Between a servo's motor and its gears sits this carrier, 50,000 a year. Zero is the motor's front face on the output axis. A 4 × 9 × 2.5 mm bearing there has its top at 1.1 mm and carries about 195 N. Below it hangs a sensor with a 5.6 mm bush, its face at -2.5 mm and its 2 mm screws at y ±6.8, lugs at -4.8 mm. At x = 10.8 a 3.03 mm bush, 1.3 mm long, holds a gear pin. The motor, at x = 19.8, has a 4.5 mm bush 0.8 mm high and a 1.3 mm hole at y = 5.5. Its 3.5 mm pinion, up to 2.4 mm high, meets a 15.7 mm wheel about x = 10.8. Above the pinion a 1.5 mm pin carries a gear, hollow to 7.4 mm, resting at 5.6 mm. The sleeve's recess is 39.0 × 18.6 mm, with 2 mm screws through its corners. The cover, at 2.2 mm, has a 1.52 mm hole at (5.6, 8) and a slot at (29.4, 0).

Every gear centre depends on this piece, so I form all its seats in one PA6-GF30 moulding.

The plate is 1.1 mm thick, with a rim and corner pads up to 2.2 mm. A 7 mm tower stands over the motor pinion and carries the upper pin in a blind 1.49 mm hole, 1.9 mm deep. One side is open for the wheel. The chamber inside tapers by 3°, so that the mould's halves can shut on each other there and leave the window without a slide.

The chamber's 4.52 mm mouth centres the motor's bush, and a 1.2 mm peg clocks it. The bearing seat is 8.97 mm, for a light grip. The sensor's 5.62 mm pilot lies directly below, on the same axis. Two 1.5 mm dowels point up into the cover. The case screws pass through slots open to the corners.

The part in CadQuery (millimetres):

```python
"""Gear deck.

The origin is on the output axis, at the underside of the servo's case: the brief's zero, the motor's front face, is at z = 14.2.
"""

from math import atan2, copysign, degrees, radians, tan
import cadquery as cq

CASE_LENGTH = 40.6
CASE_WIDTH = 20.2
CASE_RADIUS = 0.6
OUTPUT_FROM_END = 9.1
DRAFT = 0.5
REGISTER_PLAY = 0.1  # a side, of deck and bottom cover in their registers
REGISTER_RADIUS = 2.1
LIP = 0.8  # what is left of a wall round a register
SCREW_INSET = 2.6
GAP = 0.2  # of small reliefs and clearances
CABLE_END = -OUTPUT_FROM_END
CASE_MIDDLE = CABLE_END + CASE_LENGTH / 2
SCREW_PLACES = [(CASE_MIDDLE + i * (CASE_LENGTH / 2 - SCREW_INSET), j * (CASE_WIDTH / 2 - SCREW_INSET)) for i in (-1, 1) for j in (-1, 1)]
MOTOR_PINION = (9, 0.3, 0.4, 0)
FIRST_WHEEL = (51, 0.3, -0.4, 0.05)
THIRD_PINION = (15, 0.4, 0.5, 0.02)
OUTPUT_WHEEL = (39, 0.4, -0.5, 0.02)
MIDDLE_X = (OUTPUT_WHEEL[0] + THIRD_PINION[0]) * OUTPUT_WHEEL[1] / 2
MOTOR_X = MIDDLE_X + (FIRST_WHEEL[0] + MOTOR_PINION[0]) * FIRST_WHEEL[1] / 2
DECK_BOTTOM = 14.2
DECK_TOP = 15.3
DECK_PAD_TOP = 16.4
LEAD_IN = 0.3
TOWER_D = 7
TOWER_ROOF = 17
TOWER_TOP = 19.8
SHUT_OFF = 3  # degrees, where the mould's halves slide on each other
HOUSING_D = 11.2
HOUSING_BOTTOM = 11.9
POT_BOSS_D = 3.8
GATE_POST = (7.6, 1.6)  # x and diameter of the post that the deck is filled through
PILOT_PLAY = 0.02  # on the diameter of the dowels, and of the bushes of motor and potentiometer
DOWEL_PLACES = [(5.6, 8), (29.4, 0)]  # the first stands in a hole of the top cover, the second in a slot
DOWEL_D = 1.5
DOWEL_HEIGHT = 1.8
PRESS_BORE = 1.49  # of the deck's bush and its tower
SECOND_PIN_Z = TOWER_ROOF + 0.9
BUSH_SEAT_D = 3
EDGE = 0.1  # broken lower edge of the plate
LOWER_BEARING = (4, 9, 2.5)
BEARING_GRIP = 0.03  # of the moulded seats
MOTOR_BUSH_D = 4.5
CHAMBER_D = MOTOR_BUSH_D + PILOT_PLAY  # in the deck: it centres the motor
MOTOR_FACE_HOLE = (5.5, 1.3, 1.2)  # y, diameter and depth
MOTOR_PEG = (1.2, 0.8)  # under the deck: it enters that hole and clocks the motor
POT_BUSH_D = 5.6
POT_LUG_TOP = 9.4
POT_SCREW_Y = 6.8
SCREW_PILOT_D = 1.7
CHANNEL_D = 2.5  # the case screws' way through middle case and deck
FLOOR = 0.9


def tip_diameter(gear):
    teeth, module, shift, _ = gear
    return module * (teeth + 2 + 2 * shift)


def level(z):
    return cq.Workplane("XY", origin=(0, 0, z))


def case_block(bottom, top, inset=0, radius=CASE_RADIUS):
    return (
        level(bottom)
        .center(CASE_MIDDLE, 0)
        .rect(CASE_LENGTH - 2 * inset, CASE_WIDTH - 2 * inset)
        .extrude(top - bottom)
        .edges("|Z")
        .fillet(radius)
    )


def corner_pads(bottom, top, inset, radius, corner):
    """A pad round each case screw, filling its corner of the room."""
    room = case_block(bottom, top, inset, corner)
    return (
        level(bottom)
        .center(CASE_MIDDLE, 0)
        .rarray(CASE_LENGTH, CASE_WIDTH, 2, 2)
        .rect(2 * (SCREW_INSET + radius), 2 * (SCREW_INSET + radius))
        .extrude(top - bottom)
        .edges("|Z")
        .fillet(radius)
        .intersect(room)
    )


def inward(x, y):
    """The diagonal from a corner of the case into its room, in degrees."""
    return degrees(atan2(copysign(1, -y), copysign(1, CASE_MIDDLE - x)))


def make_gear_deck():
    # a tray with a pad in each corner; its edge registers the top cover to the middle case
    deck = (
        case_block(DECK_BOTTOM, DECK_PAD_TOP, LIP + REGISTER_PLAY, REGISTER_RADIUS)
        .faces("<Z")
        .chamfer(EDGE)
        .faces(">Z")
        .chamfer(LEAD_IN)
        .cut(case_block(DECK_TOP, DECK_PAD_TOP, LIP + REGISTER_PLAY + FLOOR))
        .union(corner_pads(DECK_TOP, DECK_PAD_TOP, LIP + FLOOR / 2, CHANNEL_D / 2 + FLOOR, REGISTER_RADIUS))
    )

    # two dowels set the top cover's seats over the deck's
    slope = tan(radians(DRAFT))
    dowel = (
        cq.Workplane("XZ")
        .polyline([
            (0, DECK_TOP),
            (DOWEL_D / 2, DECK_TOP),
            (DOWEL_D / 2, DECK_PAD_TOP),
            (DOWEL_D / 2 - (DOWEL_HEIGHT - LEAD_IN) * slope, DECK_PAD_TOP + DOWEL_HEIGHT - LEAD_IN),
            (DOWEL_D / 2 - DOWEL_HEIGHT * slope - LEAD_IN, DECK_PAD_TOP + DOWEL_HEIGHT),
            (0, DECK_PAD_TOP + DOWEL_HEIGHT),
        ])
        .close()
        .revolve(360, (0, 0, 0), (0, 1, 0))
    )
    for x, y in DOWEL_PLACES:
        deck = deck.union(dowel.translate((x, y, 0)))

    # tower over the motor pinion, open toward the first wheel
    crescent = (
        cq.Sketch()
        .push([(MOTOR_X, 0)])
        .circle(TOWER_D / 2)
        .reset()
        .push([(MIDDLE_X, 0)])
        .circle(tip_diameter(FIRST_WHEEL) / 2 + LEAD_IN, mode="s")
        .reset()
    )
    tower = level(DECK_TOP).placeSketch(crescent).extrude(TOWER_TOP - DECK_TOP, taper=DRAFT)
    roof_d = CHAMBER_D - 2 * (TOWER_ROOF - DECK_TOP) * tan(radians(SHUT_OFF))
    chamber = (
        cq.Workplane("XZ", origin=(MOTOR_X, 0, 0))
        .polyline([
            (0, DECK_BOTTOM),
            (CHAMBER_D / 2 + LEAD_IN, DECK_BOTTOM),
            (CHAMBER_D / 2, DECK_BOTTOM + LEAD_IN),
            (CHAMBER_D / 2, DECK_TOP),
            (roof_d / 2, TOWER_ROOF),
            (0, TOWER_ROOF),
        ])
        .close()
        .revolve(360, (0, 0, 0), (0, 1, 0))
    )
    roof = level(TOWER_ROOF).center(MOTOR_X, 0).circle(roof_d / 2).extrude(TOWER_TOP - TOWER_ROOF, taper=DRAFT)
    press_bore = level(SECOND_PIN_Z).center(MOTOR_X, 0).circle(PRESS_BORE / 2).extrude(TOWER_TOP - SECOND_PIN_Z)
    deck = deck.union(tower).cut(chamber).union(roof).cut(press_bore)

    # peg that clocks the motor
    peg = (
        level(DECK_BOTTOM)
        .center(MOTOR_X, MOTOR_FACE_HOLE[0])
        .circle(MOTOR_PEG[0] / 2)
        .extrude(-MOTOR_PEG[1])
        .faces("<Z")
        .chamfer(LEAD_IN)
    )
    deck = deck.union(peg)

    # bearing housing, which also centres the potentiometer, and the bosses of its screws
    pot_screws = [(0, POT_SCREW_Y), (0, -POT_SCREW_Y)]
    housing = level(DECK_BOTTOM).circle(HOUSING_D / 2).extrude(HOUSING_BOTTOM - DECK_BOTTOM)
    bosses = level(DECK_BOTTOM).pushPoints(pot_screws).circle(POT_BOSS_D / 2).extrude(POT_LUG_TOP - DECK_BOTTOM, taper=DRAFT)
    gate_post = level(DECK_BOTTOM).center(GATE_POST[0], 0).circle(GATE_POST[1] / 2).extrude(POT_LUG_TOP - DECK_BOTTOM, taper=DRAFT)
    deck = deck.union(housing).union(bosses).union(gate_post)

    pot_r = (POT_BUSH_D + PILOT_PLAY) / 2
    seat_r = (LOWER_BEARING[1] - BEARING_GRIP) / 2
    mouth_r = LOWER_BEARING[1] / 2 + LEAD_IN
    bearing_seat = (
        cq.Workplane("XZ")
        .polyline([
            (0, HOUSING_BOTTOM),
            (pot_r + GAP, HOUSING_BOTTOM),
            (pot_r, HOUSING_BOTTOM + GAP),
            (pot_r, DECK_TOP - LOWER_BEARING[2]),
            (seat_r, DECK_TOP - LOWER_BEARING[2]),
            (seat_r, DECK_TOP - (mouth_r - seat_r)),
            (mouth_r, DECK_TOP),
            (0, DECK_TOP),
        ])
        .close()
        .revolve(360, (0, 0, 0), (0, 1, 0))
    )
    bush_seat = level(DECK_BOTTOM).center(MIDDLE_X, 0).circle(BUSH_SEAT_D / 2).extrude(DECK_TOP - DECK_BOTTOM)
    screw_pilots = level(POT_LUG_TOP).pushPoints(pot_screws).circle(SCREW_PILOT_D / 2).extrude(DECK_TOP - POT_LUG_TOP, taper=DRAFT)
    deck = deck.cut(bearing_seat).cut(bush_seat).cut(screw_pilots)

    # the case screws pass through slots that open to the corners
    for x, y in SCREW_PLACES:
        slot = (
            cq.Workplane("XY", origin=(x, y, DECK_BOTTOM))
            .transformed(rotate=(0, 0, inward(x, y) + 180))
            .center(SCREW_INSET / 2, 0)
            .slot2D(SCREW_INSET + CHANNEL_D, CHANNEL_D)
            .extrude(DECK_PAD_TOP - DECK_BOTTOM)
        )
        deck = deck.cut(slot)
    return deck


result = make_gear_deck()
```
